- Upper half of a toy drone's folding arm. It carries one motor and one rotor. Datum: rotor axis, u outward along the arm, ground at z = 0.
- Hinge post at u = -38, 3.6 mm across at its tip. The body allows the arm up to z = 28.6 there.
- The lower half joins at z = 24. Its two sleeves press over the motor's can and the lower bush's tower from z = 18.5 to 21.2, and hold the gears between motor and rotor at their centre distance of 10.5 mm.
- Motor: 8.5 x 20 mm can at u = -10.5, shaft down, top at z = 36.7. Two leads leave its top and must run down into the arm.
- Two bronze bushes, 5 mm outside and 2 long, start at z = 18.2 and 40. Their bore is 2.0 for a 1.96 mm shaft.
- 1.4 mm screws come from below at (10.7, ±7.2), entering at z = 16, and at (-19, 0), entering at z = 19.5.
- The propeller has a 70 mm radius and sweeps above z = 41.8. It gives 0.5 N of lift.
- Any corner of the aircraft, 600,000 a year.

Lift puts only 0.5 x 38 = 19 N·mm into the arm, so alignment decides the shape, not strength. ABS with 1 mm walls is stiff enough and moulds accurately.

Both bushes sit in one tower 6.8 mm across, in 4.95 mm seats. With their middles 21.8 mm apart, the shaft's 0.04 mm of play lets a blade tip move 0.04 / 21.8 x 70 = 0.13 mm. One mould half forms the upper seat and the other the lower, so no slide is needed.

The motor goes up into a second tower. Only the top 2.5 mm grips, at 8.41 mm, and the rest is relieved so that the can pushes in easily and stops on its rim. Above it 1.3 mm is left for the leads, which turn down into two slots 1.3 mm wide. These stay open at the tower's mouth, so leads already soldered slide in with the motor and set its angle. The cap ends at z = 38.9, almost 3 mm under the blades.

The part in build123d (millimetres):

```python
"""Arm upper."""

import math
from functools import cache
from build123d import *

WALL = 1.0
DRAFT = 1.0
SHUT_OFF = 3.0  # draft of a window's edge, where a mould's halves shut on each other
ROUND = WALL / 2  # of the inside corners
PLAY = 0.15
TIGHT = 0.09  # of a press fit in a moulding, on the diameter
SEAM = 24  # where the arm's two halves meet
ARM_LENGTH = 38
SMALL = dict(clear=1.6, pilot=1.0, head=3.0, boss=3.1)
BEAM_H, BEAM_HALF, BEAM_TAPER, BEAM_BEVEL = 4.5, 7.3, 0.028, 1.5
BEAM_KNEE, BEAM_LEAN = 2.2, 0.06  # where the bevel starts, and how far the flank has leant in there
HUB_R, SHOULDER_U = 6.2, -1
UPPER_POST = 3.6
POD_U = 3
POD_FLOOR, COVER_SEAM, POD_TOP = 13, 18.5, 34
POD = {POD_FLOOR: (13.6, 12), COVER_SEAM: (14.4, 12.8), SEAM: (14.7, 13.2), 27.5: (14.1, 12.65), 31: (12.6, 11.4), POD_TOP: (10.1, 9.5)}
POD_SCREWS = [(10.7, 7.2), (10.7, -7.2)]
POD_SPIGOT = 16
EAR_U = -19
DISH_VENTS = 5
DISH_VENT_R = 6.5
MOTOR_U, MOTOR_D, MOTOR_L, MOTOR_Z, CAP_TOP = -10.5, 8.5, 20, 16.7, 38.9  # an 8520 can
MOTOR_TOP = MOTOR_Z + MOTOR_L
LEAD_ROOM = 1.3
SLEEVE_TOP = 21.2  # of the sleeves that hold motor and lower bush at the gears' centre distance
CAP_SLOTS, CAP_SLOT_W = (130, 230, 70, 290), 1.3
BUSH_D = 5
BUSH_L = 2
BUSH_Z = (18.2, 40)
TOWER_D = 6.8


def lean(height, angle=DRAFT):
    return abs(height) * math.tan(math.radians(angle))


def peg(x, y, root, tip, d, draft=0.6, lead=0.0, mouth=0.0):
    """A round post or core pin, d across at its tip and drafted toward its root; lead chamfers a post's tip, mouth a hole's entry."""
    r, wide, way = d / 2, d / 2 + lean(tip - root, draft), math.copysign(1, tip - root)
    start = [(wide + mouth, root), (wide, root + way * mouth)] if mouth else [(wide, root)]
    end = [(r, tip - way * lead), (r - lead, tip)] if lead else [(r, tip)]
    with BuildPart() as part:
        with BuildSketch(Plane.XZ):
            Polygon((0, root), *start, *end, (0, tip), align=None)
        revolve(axis=Axis.Z)
    return part.part.moved(Pos(x, y, 0))


def pilot(x, y, entry, floor, screw):
    """The cored hole that a thread-forming screw goes into."""
    return peg(x, y, entry, floor, screw["pilot"], mouth=0.2)


def block(x0, x1, y0, y1, root, tip, angle=DRAFT):
    """A rib or pocket with these sides at its tip, drafted toward its root."""
    with BuildPart() as part:
        with Locations(((x0 + x1) / 2, (y0 + y1) / 2, (root + tip) / 2)):
            Box(abs(x1 - x0), abs(y1 - y0), abs(tip - root))
        if angle:
            draft(part.faces().filter_by(Axis.Z, reverse=True), Plane.XY.offset(tip), math.copysign(angle, tip - root))
    return part.part


def web(x, y, angle, length, thickness, root, tip):
    """A rib that runs from a boss toward a wall."""
    return Pos(x, y) * Rot(0, 0, angle) * block(0, length, -thickness / 2, thickness / 2, root, tip, 0.6)


def slot(x, y, angle, length, width, root, tip, draft=0.0):
    with BuildPart() as part:
        with BuildSketch(Plane.XY.offset(tip)):
            with Locations((x, y)):
                SlotOverall(length, width, rotation=angle)
        extrude(amount=root - tip, taper=-draft)
    return part.part


def side_cut(points, half):
    """An outline in x and z, run across the product."""
    with BuildPart() as part:
        with BuildSketch(Plane.XZ):
            with BuildLine():
                Polyline(points, close=True)
            make_face()
        extrude(amount=half, both=True)
    return part.part


def stacked(*levels, ruled=True):
    """A loft through (z, sketch) levels."""
    with BuildPart() as part:
        loft([Pos(0, 0, z) * sketch for z, sketch in levels], ruled=ruled)
    return part.part


def roots(part, low=-math.inf, high=math.inf):
    """The edges between two heights along which the last feature meets what was there."""
    return part.edges(Select.NEW).filter_by(lambda edge: low < (edge @ 0.5).Z < high)


def beam_half(s):
    """Half the beam's width at s from the pivot."""
    return BEAM_HALF - BEAM_TAPER * s


def pod_outline(z, inset=0.0):
    with BuildSketch() as sketch:
        with Locations((POD_U, 0)):
            Ellipse(POD[z][0] - inset, POD[z][1] - inset)
    return sketch.sketch


def beam_outline(inset, end):
    u0, s1 = SHOULDER_U - ARM_LENGTH + end, ARM_LENGTH - 6
    w0, w1 = beam_half(SHOULDER_U) - inset, beam_half(s1) - inset
    with BuildSketch() as sketch:
        Polygon((u0, -w0), (-6, -w1), (-6, w1), (u0, w0), align=None)
    return sketch.sketch


@cache
def beam(way, wall=0.0):
    """Half the bevelled beam with its hub, or the room in it."""
    knee, top = BEAM_KNEE - 0.3 * wall, BEAM_H - wall
    bevel = BEAM_BEVEL * (top - knee) / (BEAM_H - BEAM_KNEE)
    with BuildPart() as part:
        add(stacked((SEAM - way * wall, beam_outline(wall, wall)), (SEAM + way * knee, beam_outline(wall + BEAM_LEAN, wall + lean(knee, SHUT_OFF))),
                    (SEAM + way * top, beam_outline(wall + BEAM_LEAN + bevel, wall + lean(top, SHUT_OFF)))))
        add(peg(-ARM_LENGTH, 0, SEAM - way * wall, SEAM + way * top, 2 * (HUB_R - wall - 0.12), 1.5))
        if wall == WALL and way > 0:
            fillet(part.edges().group_by(Axis.Z)[-1], ROUND)
    return part.part


def dish(sink=0.0):
    """The hollow in the pod's top."""
    with BuildPart() as part:
        with BuildSketch(Plane.XZ):
            Polygon((0, POD_TOP - 2.4 - sink), (3, POD_TOP - 2.4 - sink), (11, POD_TOP + 1 - sink), (11, POD_TOP + 3), (0, POD_TOP + 3), align=None)
        revolve(axis=Axis.Z)
    return part.part.moved(Pos(POD_U - 0.3, 0, 0))


@cache
def upper_arm_hull(wall=0.0):
    levels = [z for z in POD if z >= SEAM]
    with BuildPart() as part:
        add(stacked(*((z - wall * (0.3, 0.2, 0.45, 0.6)[k], pod_outline(z, wall * (1, 1, 0.9, 0.83)[k])) for k, z in enumerate(levels)), ruled=False))
        add(dish(1.1 * wall), mode=Mode.SUBTRACT)
        if wall == WALL:
            fillet(roots(part), ROUND)
        add(beam(1, wall))
    return part.part


@cache
def motor_bore():
    """The seat for the can's upper end, which stops on its rim, under a room in which the leads turn down into their slots."""
    top, r, seat = MOTOR_TOP, MOTOR_D / 2, (MOTOR_D - TIGHT) / 2
    with BuildPart() as part:
        with BuildSketch(Plane.XZ) as section:
            Polygon((0, SLEEVE_TOP), (r + 0.25, SLEEVE_TOP), (r + 0.07, top - 2.8), (seat, top - 2.5), (seat, top), (r - 0.5, top), (r - 0.6, top + LEAD_ROOM), (0, top + LEAD_ROOM), align=None)
            fillet(section.vertices().group_by(Axis.Y)[-1].sort_by(Axis.X)[-1], ROUND)
        revolve(axis=Axis.Z)
    return part.part.moved(Pos(MOTOR_U, 0, 0))


@cache
def lead_slot():
    """A slot down the tower, along +x from its axis. It has two parts, drafted against each other, that meet on a slant across the wall: the outer one with the cap's notch, and the inner one."""
    mouth, ceiling, r = SEAM + BEAM_H - WALL - 0.4, MOTOR_TOP + LEAD_ROOM, MOTOR_D / 2 + 0.2
    inside = side_cut([(0, mouth), (r + lean(ceiling - mouth, SHUT_OFF), mouth), (r, ceiling), (0, ceiling)], 2)
    return slot(4.9, 0, 0, 3, CAP_SLOT_W, CAP_TOP + 1, mouth, 0.6) - inside, block(2, 6, -CAP_SLOT_W / 2, CAP_SLOT_W / 2, mouth, ceiling, 0.6) & inside


def round_motor(angles, shape):
    return [Pos(MOTOR_U, 0) * Rot(0, 0, a) * shape for a in angles]


@cache
def cap_slots():
    """Notches in the motor's cap that run down the tower; the inner two are open at its mouth, and the leads that lie in them clock the motor as it goes in."""
    return [*round_motor(CAP_SLOTS[:2], lead_slot()[0]), *round_motor(CAP_SLOTS[2:], slot(5.1, 0, 0, 2.7, 1, CAP_TOP + 1, 34.2, SHUT_OFF))]


@cache
def lead_grooves():
    return round_motor(CAP_SLOTS[:2], lead_slot()[1])


@cache
def make_arm_upper():
    ceiling = SEAM + BEAM_H - WALL
    with BuildPart() as room:
        add(upper_arm_hull(WALL))
        add(peg(MOTOR_U, 0, CAP_TOP, ceiling - 0.3, MOTOR_D + 2.25), mode=Mode.SUBTRACT)
        fillet(roots(room, low=ceiling + 0.1), ROUND)
        add(peg(0, 0, POD_TOP, SLEEVE_TOP, TOWER_D), mode=Mode.SUBTRACT)
        fillet(roots(room, low=ceiling), ROUND)
        add([peg(u, v, POD_TOP, POD_SPIGOT, SMALL["boss"]) for u, v in POD_SCREWS], mode=Mode.SUBTRACT)
        add([web(u, v, math.copysign(50, v), 3.5, 1.8, POD_TOP, SEAM + 0.2) for u, v in POD_SCREWS], mode=Mode.SUBTRACT)
    with BuildPart() as part:
        add(upper_arm_hull())
        add(peg(MOTOR_U, 0, SEAM + 1.5, CAP_TOP, MOTOR_D + 1.95, 2.2))
        fillet(roots(part), ROUND)
        fillet(part.edges().sort_by(Axis.Z)[-1], 0.6)
        add(peg(0, 0, 31.2, BUSH_Z[1] + BUSH_L - 0.2, TOWER_D))
        fillet(roots(part), ROUND)
        add(room.part, mode=Mode.SUBTRACT)
        add([peg(EAR_U, 0, ceiling + 0.5, COVER_SEAM + 1, SMALL["boss"], lead=0.3), peg(-ARM_LENGTH, 0, ceiling + 0.5, SEAM + PLAY, UPPER_POST + 2.3)])
        fillet(roots(part), ROUND)
        add([peg(0, 0, SEAM, SLEEVE_TOP, TOWER_D), peg(0, 0, SLEEVE_TOP, BUSH_Z[0] + 0.2, TOWER_D, 0, lead=0.25)])
        add([peg(u, v, SEAM, POD_SPIGOT, SMALL["boss"], lead=0.3) for u, v in POD_SCREWS])
        add([motor_bore(), *cap_slots(), *lead_grooves()], mode=Mode.SUBTRACT)
        with BuildSketch(Plane.XZ):  # seats for the two bushes
            r, (low, high) = BUSH_D / 2 - 0.025, BUSH_Z
            Polygon((0, low), (r + 0.3, low), (r, low + 0.45), (r, low + BUSH_L), (2.05, low + BUSH_L), (1.85, high), (r, high), (r, high + BUSH_L - 0.45), (r + 0.3, high + BUSH_L), (0, high + BUSH_L), align=None)
        revolve(axis=Axis.Z, mode=Mode.SUBTRACT)
        with BuildSketch(Plane.XY.offset(29)):  # vents in the dish
            with Locations((1, 0)):
                with PolarLocations(DISH_VENT_R, DISH_VENTS, start_angle=-110, angular_range=275):
                    Circle(1.45)
        extrude(amount=6, mode=Mode.SUBTRACT)
        add(peg(-ARM_LENGTH, 0, SEAM + BEAM_H, SEAM, UPPER_POST + 0.25, mouth=0.3), mode=Mode.SUBTRACT)
        add([pilot(u, v, POD_SPIGOT, POD_SPIGOT + 5.5, SMALL) for u, v in POD_SCREWS] + [pilot(EAR_U, 0, COVER_SEAM + 1, SEAM + 1, SMALL)], mode=Mode.SUBTRACT)
    return part.part


result = make_arm_upper()
```
